A quadcopter's battery is strapped onto a flat laminate plate and must not slide in hard turns or on landing. This part lies between the two.

- Load: battery and action camera, 410 g, pressing with 33 N at full thrust.
- Positions in mm from the frame's centre, y to the tail. The plate is free from y = -19 to 72. It is 31 wide at y = 0, 37 at y = 15 and 27 at y = 57.
- Screw heads, 5.7 across and 1.65 high, stand on the plate at (±13, ±26). The battery must not rest on them.
- Two openings in the plate stay uncovered: a lozenge 17.4 wide and 21 long at the centre, and a slot 12 wide from y = 28 to 67.
- It must stay on the plate when the battery is off, and grip when wet.
- Yearly need: 10,000.

Grip in the wet asks for a soft rubber with a tread, and silicone stays soft in the cold. It is pressed in a shut mould, with the tread cut into the cavity. The back is left flat and is primed for an adhesive film, which holds the pad when the battery is off. Without the primer a common acrylic film would peel off the silicone.

The screw heads set the thickness: 3 mm in all puts the battery 1.35 mm above them. The outline steps in to 9.7 mm from the centre line beside the rear pair, just clear of the heads, and widens again in front of and behind them to support the battery's edges.

Both windows are 0.5 to 0.7 mm larger all round than the plate's openings, which leaves these uncovered.

The tread is a diamond grid of studs 0.9 mm square and 0.25 mm high, at 1.4 mm pitch, so water can escape between them. Only whole studs are kept, because slivers at the edge would tear off.

The model, in build123d:

```python
"""Battery pad."""

import math
from build123d import *

PAD_T = 3
PAD_EDGE = [(0, -16, 2), (13.4, -8, 2), (13.4, 8.6, 2), (7.8, 12.6, 1), (7.8, 17.4, 1), (16.2, 13, 1), (16.2, 19.7, 1),
            (9.7, 24, 1), (9.7, 26.9, 1), (12.5, 30.5, 1), (11.7, 57.6, 2), (14.5, 60.8, 1), (14.5, 65.7, 1), (6, 70.7, 2)]
PAD_WINDOWS = [[(0, -11.3, 2), (9.4, -5.7, 2), (9.4, 5.7, 2), (0, 11.3, 2)], [(0, 27.8, 2), (6.5, 31.7, 2), (6.5, 63.7, 2), (0, 67.6, 2)]]
TREAD_PITCH, TREAD_STUD, TREAD_H, TREAD_COUNT, TREAD_REACH = 1.4, 0.9, 0.25, 91, 16


def rounded(corners):
    """A face through corners (x, y, radius)."""
    with BuildSketch() as face:
        with BuildLine():
            path = []
            for before, corner, after in zip(corners[-1:] + corners, corners, corners[1:] + corners):
                point, radius = Vector(corner[:2]), corner[2]
                back, on = ((Vector(other[:2]) - point).normalized() for other in (before, after))
                leg = radius / math.tan(math.acos(back.dot(on)) / 2)
                path.append((point + back * leg, point + on * leg))
                if radius:
                    TangentArc(*path[-1], tangent=-back)
            for (_, start), (end, _) in zip(path, path[1:] + path):
                Line(start, end)
        make_face()
    return face.sketch


def about_y(half):
    return half + [(-x, y, r) for x, y, r in reversed(half) if x]


with BuildPart() as pad:
    extrude(rounded(about_y(PAD_EDGE)), PAD_T - TREAD_H, dir=(0, 0, 1))
    for window in PAD_WINDOWS:
        extrude(rounded(about_y(window)), PAD_T, both=True, mode=Mode.SUBTRACT)
    # Diamond tread: every stud that stands wholly on the pad
    top = pad.faces().sort_by(Axis.Z)[-1]
    grid = [Rot(Z=45) * place for place in GridLocations(TREAD_PITCH, TREAD_PITCH, TREAD_COUNT, TREAD_COUNT).locations]
    spots = [place.position + Vector(0, 0, PAD_T - TREAD_H) for place in grid if abs(place.position.X) < TREAD_REACH]
    rim = Compound(top.wires())
    with Locations([spot for spot in spots if top.is_inside(spot) and rim.distance_to(spot) > TREAD_STUD * 0.75]):
        Box(TREAD_STUD, TREAD_STUD, TREAD_H, rotation=(0, 0, 45), align=(Align.CENTER, Align.CENTER, Align.MIN))

result = pad.part
```
